This block guides a breaker's 75 mm tool and takes its 15 kN thrust, in dust and rain; 400 a year. Stations run back from its front face, y sideways and z up from the tool's axis. Bushes of 106 mm (0 to 100) and 100 mm (144 to 250) enter from the front, each with an upright 16 mm pin at y -51.5, stations 47 and 146. An upright 38 mm tool pin stands at 124, y 41.5, foot at z -60, below a sideways 16 mm pin at 104, z 64. A cylinder 154 mm wide meets the block at 446 with a 100 x 6 mm spigot and a 75 mm piston nose. Four M30 bolts at y ±49, z ±55 reach 130 mm in, threaded over their last 64 mm, 22 x 16 mm dog points included. Pads 198 mm long start at 218, faces at y ±71. An M10 nipple enters on top at 190, an M18 air valve at 347.

I mill the head from a forged 42CrMo4 block, 446 x 154 x 165 mm, and bore it from both ends. The bores step down from 106 to 100 to 80 mm, so the rear bush passes through the front one's seat and each stops on a shoulder. The rear shoulder takes the thrust on 2,516 mm2, with 1 mm allowed for a chamfer on the bush, or 6 MPa. The 80 mm bore also clears the piston's nose.

The tool pin's hole ends on a shoulder at z -60. A 20 mm hole runs on through the bottom, so a drift can knock the pin out. The holes for the 16 mm pins go right through for the same reason.

The bolt holes are 31 mm wide for the first 66 mm and tapped below that. Each ends in a drill point, where the dog seats. The pad recesses are 6 mm deep and 198.6 mm long, and leave 6.5 mm of steel beside the bolt holes. The nipple is sunk 10 mm, out of the rubble's way.

The model, in OpenSCAD:

```openscad
/* Front head. */

$fn = 96;
eps = 0.01;

BODY_W = 154;
BODY_H = 165;
FRONT_L = 446;
CYL_L = 430;
BACK_L = 171;
BODY_END = FRONT_L + CYL_L + BACK_L;
SPIGOT_D = 100;
SPIGOT_L = 6;
TIE_Y = 49;
TIE_Z = 55;
TIE_HOLE = 31;
TIE_L = 710;
TIE_THREAD = 64;
TIE_SPOTS = [for (y = [-TIE_Y, TIE_Y], z = [-TIE_Z, TIE_Z]) [y, z]];
TIE_KEY_L = 18;
TIE_X = BODY_END - TIE_KEY_L - 3 - TIE_L;
DOG_D = 22;
DOG_L = 16;
M30 = 30;
M30_PITCH = 3.5;
POINT = tan(31);
TIE_SEAT = FRONT_L - TIE_X;
TIE_FREE = TIE_SEAT - TIE_THREAD;
TIE_TAPPED = TIE_SEAT - DOG_L + 4;
TIE_DRILLED = TIE_SEAT - (M30 - M30_PITCH - DOG_D) / 2 * POINT;
PLUG_D = 18;
PLUG_PITCH = 1.5;
PLUG_TAPPED = 14.5;
OUTER_D = 106;  // the outer bush, flush with the head's face
OUTER_L = 100;
RING_D = 100;
RING_END = 250;
CHAMBER_D = 80;
PIN_D = 38;
PIN_X = 124;
PIN_Y = 41.5;
PIN_FLOOR = -60;
DRIFT_D = 20;
STOP_PIN_D = 16;
STOP_X = 104;
STOP_Z = 64;
BUSH_PIN_Y = -51.5;
OUTER_PIN_X = 47;
RING_PIN_X = 146;
GREASE_X = 190;
GREASE_SINK_D = 27;
GREASE_SINK = 10;
NIPPLE_D = 10;
GREASE_D = 9;
VENT_X = 347;
WAY_D = PLUG_D - PLUG_PITCH;
PAD_T = 25;
INNER_Y = 96;
RECESS_Y = INNER_Y - PAD_T;
PAD_X = 218;
FRONT_PAD_L = 198;
KEY_PLAY = 0.3;
FRONT_RECESS = [PAD_X - KEY_PLAY, FRONT_PAD_L + 2 * KEY_PLAY];
FRONT_BORE = [
    [-eps, 0],
    [-eps, OUTER_D],
    [OUTER_L, OUTER_D],
    [OUTER_L, RING_D],
    [RING_END, RING_D],
    [RING_END, CHAMBER_D],
    [FRONT_L - SPIGOT_L - 1, CHAMBER_D],
    [FRONT_L - SPIGOT_L - 1, SPIGOT_D],
    [FRONT_L - 1, SPIGOT_D],
    [FRONT_L, SPIGOT_D + 2],
    [FRONT_L + eps, SPIGOT_D + 2],
    [FRONT_L + eps, 0],
];

top = BODY_H / 2;

// Revolves an outline of [x, diameter] points about the x axis.
module turn(outline) {
    rotate([0, 90, 0])
        rotate_extrude($fn = 192)
            polygon([for (p = outline) [p[1] / 2, p[0]]]);
}

// Drills down from the top of the head.
module drill(d, depth, spots) {
    for (p = spots)
        translate([p[0], p[1], top - depth])
            cylinder(d = d, h = depth + eps);
}

// the seats of the pads in both sides
module pad_seats() {
    recess_x = FRONT_RECESS[0];
    recess_l = FRONT_RECESS[1];
    for (side = [-1, 1])
        translate([recess_x + recess_l / 2, side * (RECESS_Y + PAD_T / 2), 0])
            cube([recess_l, PAD_T, BODY_H + 2 * eps], center = true);
}

// the stepped hole of a tie rod, from its mouth to the drill's point
M30_CORE = M30 - M30_PITCH;
module tie_hole() {
    turn([
        [FRONT_L + eps, 0],
        [FRONT_L + eps, TIE_HOLE],
        [FRONT_L - TIE_FREE, TIE_HOLE],
        [FRONT_L - TIE_FREE - (TIE_HOLE - M30) / 2 * POINT, M30],
        [FRONT_L - TIE_TAPPED, M30],
        [FRONT_L - TIE_TAPPED, M30_CORE],
        [FRONT_L - TIE_DRILLED, M30_CORE],
        [FRONT_L - TIE_DRILLED - M30_CORE / 2 * POINT, 0],
    ]);
}

module head() {
    difference() {
        translate([0, -BODY_W / 2, -BODY_H / 2])
            cube([FRONT_L, BODY_W, BODY_H]);

        pad_seats();

        turn(FRONT_BORE);

        drill(PIN_D, top - PIN_FLOOR, [[PIN_X, PIN_Y]]);
        drill(DRIFT_D, BODY_H + eps, [[PIN_X, PIN_Y]]);
        translate([STOP_X, BODY_W / 2 + eps, STOP_Z])
            rotate([90, 0, 0])
                cylinder(d = STOP_PIN_D, h = BODY_W + 2 * eps);
        drill(STOP_PIN_D, BODY_H + eps, [for (x = [OUTER_PIN_X, RING_PIN_X]) [x, BUSH_PIN_Y]]);
        drill(GREASE_SINK_D, GREASE_SINK, [[GREASE_X, 0]]);
        drill(NIPPLE_D, 2 * GREASE_SINK, [[GREASE_X, 0]]);
        drill(GREASE_D, top, [[GREASE_X, 0]]);
        drill(PLUG_D, PLUG_TAPPED, [[VENT_X, 0]]);
        drill(WAY_D, top, [[VENT_X, 0]]);

        for (p = TIE_SPOTS)
            translate([0, p[0], p[1]])
                tie_hole();
    }
}

head();
```
